The first axis of a robot has a hollow reducer, and this gear drives the reducer's wave generator from an offset pinion. Levels rise from the gear's lower face.
- Pinion: module 1, 32 teeth, 20° pressure angle, 56 mm away; ratio 2.5:1. Its face runs from −1 to 11.
- A 40 mm pipe passes through the middle.
- A 55x72x9 bearing carries the gear, its inner ring at 16 to 25. A spacer collar follows it.
- The wave generator has a 55 mm socket that opens at 28 and ends on a web at 30. Six M3 screws on a 49 mm circle come from below and clamp gear, generator and a sleeve beyond. One 3 mm dowel on the same circle, at 30°, clocks them.
- Peak torque 7.5 N m, top speed 2,250 rpm, in grease.
- 1,200 a year.

The ratio and centres fix 80 teeth of module 1: (32 + 80)/2 = 56 mm. I turn the blank from quenched and tempered 42CrMo4, then drill and hob it, so no hardening follows that could distort the teeth.

The face is 10 mm, 1 mm less at each end than the pinion's, so the teeth stay fully in mesh if the levels stray. The tooth force is 7.5 N m / 40 mm = 190 N. On a 10 mm face that bends the teeth by only some 45 MPa. Each tooth is 0.06 mm thin, for backlash.

Gear and hub are one piece. A 60 mm shoulder stops the bearing; above it the 55 mm hub carries the ring and enters the generator's socket up to its web. The 42 mm bore clears the pipe by 1 mm all round. The six screw holes run through the whole length of the hub wall, and the dowel hole is reamed 4 mm deep in its end.

The model, in CadQuery:

```python
"""S gear. Levels here count from the underside of the robot's base, so the gear's lower face is at 154."""

from math import acos, cos, pi, radians, sin, tan
import cadquery as cq

LEAD_IN = 0.4
CLEAR = {3: 3.4, 4: 4.5, 5: 5.5, 6: 6.6, 8: 8.4, 10: 12, 12: 12.3}
S_MODULE = 1
S_GEAR_TEETH = 80
BACKLASH = 0.06
S_LOWER_BEARING = 170
S_WAVE_WEB = (184, 192)
S_HOLLOW = 42
S_STACK_BOLTS = (49 / 2, 0, 360, 6)
S_GEAR_FACE = (154, 164)
S_DOWEL, S_DOWEL_AT, S_DOWEL_SUNK = (3, 16), (49 / 2, 30, 360, 1), 4  # it clocks gear, wave generator and sleeve


def gear_outline(plane, teeth):
    """Involute teeth of 20 degrees, one on +x."""
    pitch, pressure = S_MODULE * teeth / 2, radians(20)
    base, root, tip = pitch * cos(pressure), pitch - 1.25 * S_MODULE, pitch + S_MODULE

    def point(r, tooth, hand):
        roll = acos(min(base / r, 1))
        half = (pi * S_MODULE / 2 - BACKLASH) / (2 * pitch) + tan(pressure) - pressure - tan(roll) + roll
        angle = 2 * pi * tooth / teeth + hand * half
        return r * cos(angle), r * sin(angle)

    outline = plane.moveTo(*point(root, 0, -1))
    for k in range(teeth):
        outline = (
            outline.threePointArc(point(pitch, k, -1), point(tip, k, -1))
            .lineTo(*point(tip, k, 1))
            .threePointArc(point(pitch, k, 1), point(root, k, 1))
            .lineTo(*point(root, k + 1, -1))
        )
    return outline.close()


teeth = S_GEAR_TEETH
face = S_GEAR_FACE

# A turned piece, with a lead-in on every outer corner.
gear = (
    cq.Workplane("XY", origin=(0, 0, face[0]))
    .circle(S_MODULE * (teeth + 2) / 2)
    .extrude(face[1] - face[0])
    .edges("%CIRCLE")
    .chamfer(LEAD_IN)
    .faces(">Z")
    .workplane()
    .circle(60 / 2)
    .extrude(S_LOWER_BEARING - face[1])
    .faces(">Z")
    .edges()
    .chamfer(LEAD_IN)
    .faces(">Z")
    .workplane()
    .circle(55 / 2)
    .extrude(S_WAVE_WEB[0] - S_LOWER_BEARING)
    .faces(">Z")
    .edges()
    .chamfer(LEAD_IN)
    .faces(">Z")
    .workplane()
    .hole(S_HOLLOW)
    .edges(cq.selectors.RadiusNthSelector(0))
    .chamfer(LEAD_IN)
)

# Clear holes for the stack bolts, and a reamed hole with its pilot for the dowel.
gear = gear.faces(">Z").workplane(origin=(0, 0, 0)).polarArray(*S_STACK_BOLTS).hole(CLEAR[3])
gear = (
    gear.faces(">Z")
    .workplane(origin=(0, 0, 0))
    .polarArray(*S_DOWEL_AT)
    .cboreHole(S_DOWEL[0] - 0.2, S_DOWEL[0], S_DOWEL_SUNK, depth=S_DOWEL_SUNK + 1)
)

gaps = gear_outline(
    cq.Workplane("XY", origin=(0, 0, face[0])).circle(S_MODULE * teeth), teeth
).extrude(face[1] - face[0])

result = gear.cut(gaps)
```
